Two 0.8 mm ABS skins, upper and lower, meet edge to edge round a drone's body. The joint needs backing from inside, in each of the six bays between the arm roots, and something to guide the upper skin down when it is bonded on.

Datum: the body's axis and the seam's plane; the bay's middle is at 0°.

- The skins' inside has a radius of 176.2 mm in the bay, and turns into the roots at both ends with a 22.8 mm radius.
- Tubes of 60 mm diameter run along the roots' axes, at ±30°. Nothing may touch them.
- The seam carries no arm loads, but moves with heat from -10 to 40 °C.
- The lower skin is open from above when the piece goes in.
- Quantity: 1,200 a year.

The backing should grow with the skins and take the same glue, so it is ABS too. It is cut from 0.8 mm sheet, 12 mm wide, and bent hot. Such a strip needs only a simple former.

It is bonded into the lower skin with half its width above the seam. That 6 mm edge leads the upper skin into line and then gives it a bonding face.

In plan the strip follows the wall: a middle line of 175.4 mm radius over 13.4° each way, then a short straight, then a reverse bend of 23.5 mm through 71°. At the seam that leaves 0.4 mm for glue behind it in the bay, and up to 0.7 mm round the corner. The skins curve in above and below the seam, so at the strip's edges only about 0.2 mm is left in the bay, and 0.1 mm or less in the roots. The glue must therefore be one that fills 0.7 mm; a solvent won't do. A last 6 mm straight carries it into the mouth of each root, so the seam is backed round the corner as well. It ends there because the tube closes in: at the tip under 1 mm is left between them.

The model, in FreeCAD:

```python
"""Seam strip. Bonded into the lower skin, it stands 6 above the seam and guides the upper skin down."""

import math

import FreeCAD as App
import Part
from FreeCAD import Vector

STRIP_W, STRIP_T, STRIP_R = 12, 0.8, 175.4  # laps the seam from inside, from one root to the next
STRIP_BENDS = [(STRIP_R, 13.4, 2), (23.5, -71, 6)]  # from its middle outward: radius, angle, and the straight that follows


def heading(angle):
    """Unit vector in the XY plane, angle in degrees from the x axis."""
    return Vector(math.cos(math.radians(angle)), math.sin(math.radians(angle)), 0)


def strip_points(out):
    """Half of a seam strip's line, from the x axis to its end in the next root, set out from the middle line."""
    at, way = Vector(STRIP_R, 0, -STRIP_W / 2), 90
    points = []
    for radius, angle, straight in STRIP_BENDS:
        r = math.copysign(radius, angle)
        centre = at - heading(way - 90) * r
        for a in (way, way + angle / 2, way + angle):
            points.append(centre + heading(a - 90) * (r + out))
        way += angle
        at = centre + heading(way - 90) * r + heading(way) * straight
    points.append(at + heading(way - 90) * out)
    return points


def side_points(out):
    """Points along one whole side of the strip, from its end at -y to its end at +y."""
    half = strip_points(out)
    other = [Vector(p.x, -p.y, p.z) for p in half]
    return other[:1:-1] + [half[0]] + half[2:]


def side_edges(p):
    """Straights and arcs by turns through the points of one side."""
    edges = [Part.LineSegment(p[0], p[1]).toShape()]
    for i in (1, 4, 7):
        edges.append(Part.Arc(p[i], p[i + 1], p[i + 2]).toShape())
        edges.append(Part.LineSegment(p[i + 2], p[i + 3]).toShape())
    return edges


outer = side_points(STRIP_T / 2)
inner = side_points(-STRIP_T / 2)[::-1]

outline = Part.Wire(
    side_edges(outer)
    + [Part.LineSegment(outer[-1], inner[0]).toShape()]
    + side_edges(inner)
    + [Part.LineSegment(inner[-1], outer[0]).toShape()]
)
strip = Part.Face(outline).extrude(Vector(0, 0, STRIP_W))

result = strip
Part.show(result)
```
